A spring balancer helps to hold up a robot's lower arm. Its lower eye swings on a fixed pin that stands out of a cast-iron ear. Design that pin.

Measured outward from the ear's machined face:

- The ear has a blind bore, 45 H7 and 48 mm deep.
- The eye is 30 mm thick, with its middle at 30 mm. It has a greased bronze bush of 40 mm bore.
- The eye must come off outward for service, and must not wander off in use.
- The balancer pulls across the pin with up to 9 kN in every cycle, and with about 30 kN once if a runaway arm hits its stop.
- The eye rocks through part of a turn, in abrasive dust.
- 800 pins a year.

The pin is a cantilever, so the section at the ear's face decides. There 30 kN × 30 mm = 900 N m on a 45 mm shank gives 100 MPa, and 30 MPa in normal work. Quenched and tempered 42CrMo4 carries that easily, and it can be hardened where the bush rubs.

The shank is 45 mm long and 0.08 mm over the bore's nominal size, so it is pressed in and needs no screw or key. A 72 mm collar stops it against the ear and gives the eye a shoulder. The collar is 14.5 mm thick and the journal 31 mm long, which leaves the eye 0.5 mm free on each side.

The journal is ground to 39.96 mm after induction hardening. The bush bears 9,000 / (40 × 30) = 7.5 MPa. An M12 thread, 24 mm deep in the free end, takes a screw and washer that keep the eye on. The whole pin is turned from bar, 90.5 mm long.

The part in build123d (millimetres):

```python
"""Ear pin. z runs outward from the shank's inner end, so the ear's machined face lies at z = 45. EAR_Y and BALANCER_Y, of that face and of the eye's middle, count from the robot's middle plane."""

import math
from collections import namedtuple
from build123d import *

TIGHT = 0.04  # twice this is added to the pressed shank
LEAD_IN = 1  # the chamfer at the mouth of a milled seat or spigot
Metric = namedtuple("Metric", "pitch clear head key sink")
METRIC = {4: Metric(0.7, 4.5, 7, 3, 8), 6: Metric(1, 6.6, 10, 5, 11), 8: Metric(1.25, 9, 13, 6, 15), 10: Metric(1.5, 11, 16, 8, 18),
          12: Metric(1.75, 13.5, 18, 10, 20), 16: Metric(2, 17.5, 24, 14, 26), 20: Metric(2.5, 22, 30, 17, 33)}
TAP_DRILL = {4: 3.3, 6: 5, 8: 6.8, 10: 8.5, 12: 10.2, 16: 14, 20: 17.5}
EAR_Y = 295
BALANCER_Y = 325
JOURNAL_D = 40
JOURNAL_LONG = 31
SNAP_RING = (43.6, 48.2, 1.5)
SNAP_GROOVE = 1.6
X, Y, Z = Vector(1, 0, 0), Vector(0, 1, 0), Vector(0, 0, 1)


def outline(corners):
    """A face with straight sides through corners (u, v) or (u, v, radius)."""
    ends, edges = [], []
    for before, here, after in zip(corners[-1:] + corners[:-1], corners, corners[1:] + corners[:1]):
        tip, radius = Vector(*here[:2]), here[2] if len(here) > 2 else 0
        a, b = (Vector(*before[:2]) - tip).normalized(), (Vector(*after[:2]) - tip).normalized()
        half = math.radians(a.get_angle(b)) / 2
        ends.append((tip + a * radius / math.tan(half), tip + b * radius / math.tan(half)))
        edges.append([Edge.make_three_point_arc(ends[-1][0], tip + (a + b).normalized() * radius * (1 / math.sin(half) - 1), ends[-1][1])] if radius else [])
    return Face(Wire([edge for arc, a, b in zip(edges, ends, ends[1:] + ends[:1]) for edge in (*arc, Edge.make_line(a[1], b[0]))]))


def oblong(u0, u1, v0, v1, radius=0):
    return [(u0, v0, radius), (u1, v0, radius), (u1, v1, radius), (u0, v1, radius)]


def inset(corners, by):
    """Anticlockwise corners, moved inward."""
    moved = []
    for before, here, after in zip(corners[-1:] + corners[:-1], corners, corners[1:] + corners[:1]):
        tip = Vector(*here[:2])
        a, b = Z.cross(tip - Vector(*before[:2])).normalized(), Z.cross(Vector(*after[:2]) - tip).normalized()
        tip += (a + b) * by / (1 + a.dot(b))
        moved.append((tip.X, tip.Y, max(here[2] - math.copysign(by, a.cross(b).Z), 8)))
    return moved


def prism(corners, low, high, plane=Plane.XY):
    with BuildPart() as body:
        extrude(plane.offset(low) * outline(corners), high - low, dir=plane.z_dir)
    return body.part


def spun(corners, at=(0, 0, 0), axis=Z):
    """A body of revolution from corners (radius, height) or (radius, height, rounding)."""
    with BuildPart() as body:
        out = Z if abs(axis.X) > 0.99 else across(axis)
        revolve(Plane(at, out, out.cross(axis)) * outline(corners), Axis(at, axis))
    return body.part


def rod(at, axis, d, long):
    return Solid.make_cylinder(d / 2, long, Plane(at, z_dir=axis))


Flat = namedtuple("Flat", "at up long wide high corner", defaults=(8, 10))  # an open oblong face, long across the first of x, y that lies in it
Seat = namedtuple("Seat", "at up d high cored fit mouth", defaults=(0, True, 0))  # a round pocket; cored: the hole that the blank has in its floor; mouth: the height of its lead-in
Spigot = namedtuple("Spigot", "at up d outer high mouth")  # a round register and the face about it
Gland = namedtuple("Gland", "at up d wide deep")  # a round groove in a face, outside the diameter
Holes = namedtuple("Holes", "places up d deep kind", defaults=("drill",))  # drill (through), blind, sink (flat floor), ream, tap, tap through
Undercut = namedtuple("Undercut", "places up d wide bore")  # cut through a bore with a disc cutter: a circlip's groove, or a spot face on the far side
Keyway = namedtuple("Keyway", "at up along wide long deep")
Groove = namedtuple("Groove", "at up corners wide deep")  # a closed groove in a top face, inside the corners


def across(up):
    """The direction in a face that counts as its length."""
    return Y if abs(up.X) > 0.99 else (X - up * up.X).normalized()


def drilled_depth(holes):
    """How deep the full diameter of the drill goes before a tap or reamer."""
    return holes.deep + {"tap": 2 * METRIC[holes.d].pitch if holes.d in METRIC else 0, "ream": 2}.get(holes.kind, 0)


def cutters(cuts):
    """The solids that the features take away."""
    for cut in cuts:
        if getattr(cut, "mouth", 0):
            r, out = cut.d / 2, 1 if isinstance(cut, Seat) else -1
            yield spun([(r - out, cut.mouth - LEAD_IN - 1), (r + out * (LEAD_IN + 2.5), cut.mouth + 2.5), (r - out, cut.mouth + 2.5)], cut.at, cut.up)
        if isinstance(cut, Holes):
            r, over = cut.d / 2, 6 if cut.kind in ("sink", "drill") else 0.5
            shape = [(0, over), (r, over), (r, -cut.deep), (0, -cut.deep - 0.6 * r * (cut.kind == "blind"))]
            if cut.kind in ("tap", "ream"):
                core, deep = TAP_DRILL[cut.d] / 2 if cut.kind == "tap" else r - 0.15, drilled_depth(cut)
                shape[-1:] = [(core, -cut.deep), (core, -deep), (0, -deep - core * math.tan(math.radians(20)))]
            yield from (spun(shape, place, cut.up) for place in cut.places)
        elif isinstance(cut, Undercut):
            yield from (rod(place, -cut.up, cut.d, cut.wide) for place in cut.places)
        elif isinstance(cut, Flat):
            yield prism(oblong(-cut.long / 2, cut.long / 2, -cut.wide / 2, cut.wide / 2, cut.corner), 0, cut.high, Plane(cut.at, across(cut.up), cut.up))
        elif isinstance(cut, Spigot):
            yield spun(oblong(cut.d / 2, cut.outer / 2, 0, cut.high), cut.at, cut.up)
        elif isinstance(cut, Gland):
            yield spun(oblong(cut.d / 2, cut.d / 2 + cut.wide, -cut.deep, 1), cut.at, cut.up)
        elif isinstance(cut, Groove):
            outer, inner = (prism(inset(cut.corners, by), cut.at[2] - cut.deep, cut.at[2]) for by in (0, cut.wide))
            yield outer - inner
        elif isinstance(cut, Keyway):
            with BuildPart() as slot:
                with BuildSketch(Plane(cut.at, cut.along, cut.up)):
                    SlotOverall(cut.long, cut.wide)
                extrude(amount=-cut.deep)
            yield slot.part
        elif cut.high:
            yield rod(cut.at, cut.up, cut.d, cut.high)


Turned = namedtuple("Turned", "outside inside edge threads grooves bands", defaults=((), 0.8, (), (), ()))  # grooves: where those for snap rings begin; bands: outer grooves (diameter, from, to)
RELIEF = 5


def contour(steps, edge, way):
    """Points (radius, z) along steps, with a chamfer on each edge; way is 1 outside and -1 in a bore."""
    points, start = [], 0
    for k, (d, end) in enumerate(steps):
        r = d / 2
        first, last = (min(edge, max(way * (d - steps[j][0]) / 4, 0)) if 0 <= j < len(steps) else edge for j in (k - 1, k + 1))
        points += [(r - way * first, start), (r, start + first)] if first and d else [(r, start)]
        points += [(r, end - last), (r - way * last, end)] if last and d else [(r, end)]
        start = end
    return points


def relief(thread):
    """Diameter, start and end of the groove that a thread runs out into."""
    return thread.d - 1.44 * thread.pitch if thread.male else thread.d + 0.5, *sorted((thread.end, thread.end + math.copysign(RELIEF, thread.end - thread.mouth)))


def tapped(places, up, m, deep):
    return Holes(places, up, m, deep, "tap")


JOURNAL_Y, JOURNAL = BALANCER_Y - JOURNAL_LONG / 2, JOURNAL_D - 0.04  # 40 f7, induction-hardened and ground
EAR_PIN_Y = EAR_Y - 45
EAR_PIN = Turned([(d, y - EAR_PIN_Y) for d, y in ((45 + 2 * TIGHT, EAR_Y), (72, JOURNAL_Y), (JOURNAL, JOURNAL_Y + JOURNAL_LONG))], edge=1)
EAR_PIN_HOLES = [tapped([(0, 0, EAR_PIN.outside[-1][1])], Z, 12, 24)]
shape = EAR_PIN
cuts = EAR_PIN_HOLES

with BuildPart() as piece:
    with BuildSketch(Plane.XZ):
        Polygon(*contour(shape.outside, shape.edge, 1), *contour(shape.inside or [(0, shape.outside[-1][1])], shape.edge, -1)[::-1], align=None)
    revolve(axis=Axis.Z)
    for thread in shape.threads:
        d, z0, z1 = relief(thread)
        add(spun(oblong(*sorted((d / 2, d / 2 + (4 if thread.male else -1.5))), z0, z1)), mode=Mode.SUBTRACT)
    for d, z0, z1 in shape.bands:
        add(spun(oblong(d / 2, d / 2 + 4, z0, z1)), mode=Mode.SUBTRACT)
    for z in shape.grooves:
        add(rod((0, 0, z), Z, SNAP_RING[1], SNAP_GROOVE), mode=Mode.SUBTRACT)
    if cuts:
        add(list(cutters(cuts)), mode=Mode.SUBTRACT)

result = piece.part
```
